Two screw bearings in an electric cylinder have to be clamped from the rear, without play, by a fitter with a hand tool. Depths count forward from the body's rear face. The body has an M36 x 1.5 thread 10.5 mm deep. The rear bearing's outer race, 22 mm outside and 17.6 mm inside, ends 5 mm deep; round it stands a holder's neck, 28 mm across, which ends at 5.5 mm. A 12 mm spacer turns with the screw from the bearing to the rear face, and a shaft seal of 12 x 18 x 3 mm must run on it to keep grease from a dry belt. The belt's housing bolts flat on the rear face. About 2 kN of clamping is wanted at 10 Nm, against 795 N of thrust. Plan for 3,000 a year.

I make it a threaded ring, turned from free-cutting steel and blackened; steel runs more safely in an aluminium thread than aluminium would. It is 7.8 mm long and ends 0.2 mm below the body's face, so the belt housing still seats flat.

The front 3 mm is bored to 29 mm to pass over the holder's neck. The step behind it presses on the bearing's outer race. An 18 mm relief, 0.5 mm deep, keeps it off the inner ring.

From the rear, an 18 mm pocket takes the seal against a ledge with a 14 mm hole, clear of the spacer. Two 4 mm holes, 26 mm apart and 2.6 mm deep, take a pin socket. At 10 Nm each pin pushes with 385 N, or 37 MPa on the side of its hole.

The model, in OpenSCAD:

```openscad
// Bearing retainer. Z = 0 is its front end, which lies 8 mm deep in the body, and Z runs rearward.

$fn = 96;

EDGE = 0.4;
LEAD_IN = 0.3;
RACE_SHOULDER_D = 18;
RETAINER_THREAD = 36;
RETAINER_T = 7.8;
RETAINER_SKIRT = 3;
HOLDER_NECK_D = 28;
RACE_RELIEF = 0.5;
SPACER_D = 12;
SHAFT_SEAL_D = 18;
SHAFT_SEAL_Z = 4.5;
THREAD_EDGE = 1;
BORE_EDGE = 0.2;
SPANNER_D = 4;  // for a two-pin socket
SPANNER_DEEP = 2.6;
SPANNER_HOLES = [[-13, 0], [13, 0]];
eps = 0.01;

module half_section() {
    thread_r = RETAINER_THREAD / 2;
    skirt_r = (HOLDER_NECK_D + 1) / 2;
    race_r = RACE_SHOULDER_D / 2;
    race_z = RETAINER_SKIRT + RACE_RELIEF;
    spacer_r = (SPACER_D + 2) / 2;
    seal_r = SHAFT_SEAL_D / 2;

    polygon([
        // thread
        [thread_r - THREAD_EDGE, 0],
        [thread_r, THREAD_EDGE],
        [thread_r, RETAINER_T - THREAD_EDGE],
        [thread_r - THREAD_EDGE, RETAINER_T],
        // shaft seal
        [seal_r + LEAD_IN, RETAINER_T],
        [seal_r, RETAINER_T - LEAD_IN],
        [seal_r, SHAFT_SEAL_Z],
        // spacer
        [spacer_r + BORE_EDGE, SHAFT_SEAL_Z],
        [spacer_r, SHAFT_SEAL_Z - BORE_EDGE],
        [spacer_r, race_z + BORE_EDGE],
        [spacer_r + BORE_EDGE, race_z],
        // race relief
        [race_r, race_z],
        [race_r, RETAINER_SKIRT + BORE_EDGE],
        [race_r + BORE_EDGE, RETAINER_SKIRT],
        // skirt
        [skirt_r, RETAINER_SKIRT],
        [skirt_r, EDGE],
        [skirt_r + EDGE, 0]
    ]);
}

difference() {
    rotate_extrude() half_section();

    for (p = SPANNER_HOLES)
        translate([p[0], p[1], RETAINER_T - SPANNER_DEEP])
            cylinder(d = SPANNER_D, h = SPANNER_DEEP + eps);
}
```
